One side wall of a box-shaped vacuum chamber in which oxygen plasma cleans wafers.

- The chamber is 229 mm high and 305 mm deep inside. Roof and floor cover this wall's upper and lower edges, a back plate its rear edge, and a door flange its front edge. All are stainless 304.
- Full atmospheric pressure outside, 0.05 mbar inside, cycled with every batch.
- A gas port passes through, centred 33.8 mm behind the front edge and 26.5 mm above the lower edge. Its spigot is 20 mm in diameter, with a 22 mm shoulder that seats on the outside.
- Two upright shelf posts stand flat on the inner face, 33.8 and 180.8 mm behind the front edge.
- The inner face meets oxygen plasma, with work at up to 120 °C. Nothing may flake or give off gas.
- The edges become vacuum joints.
- 150 a year.

Air pressure sets the thickness. On a plate held at its edges, 229 mm across the short way, 5 mm of steel bears about 0.42 x 0.101 x (229/5)² = 89 MPa. At 3 mm it would be 247 MPa, beyond the yield of 304.

A flat plate suits the shelf posts, which would need shaped feet on a curved wall. I use 304 because it welds to the other plates and stands bare in oxygen plasma once passivated.

The laser cuts the outline and the port's hole in one go. It cuts under nitrogen, so the edges carry no oxide into the vacuum welds. The plate is 305 x 229 mm, exactly the chamber's inside depth and height, and so fits between roof and floor.

The hole is 20.2 mm. The port's spigot drops in with 0.1 mm all round, and its 22 mm shoulder still finds a 0.9 mm seat.

CAD program (FreeCAD, mm):

```python
"""Gas wall. Its outer face lies on x = 0 and its mid-height on z = 0; the front edge, toward the door, is at y = 370.8."""

import FreeCAD as App
import Part
from FreeCAD import Vector

SHEET = 1.2  # the cabinet's front, which the door flange lies against from behind
BAY_D = 378
ROOM, ROOM_D = 229, 305
WALL = 5
INNER = ROOM / 2
FLANGE_T = 6
FLANGE_Y = BAY_D - SHEET  # the gasket's seat
ROOM_FRONT = FLANGE_Y - FLANGE_T
ROOM_BACK = ROOM_FRONT - ROOM_D
GAS_Y, GAS_Z = 337, -88
GAS_PORT_SPIGOT = 20
PX = Vector(1, 0, 0)

plate = Part.makeBox(WALL, ROOM_D, ROOM, Vector(0, ROOM_BACK, -INNER))
port = Part.makeCylinder((GAS_PORT_SPIGOT + 0.2) / 2, WALL + 2, Vector(-1, GAS_Y, GAS_Z), PX)

result = plate.cut(port)
Part.show(result)
```
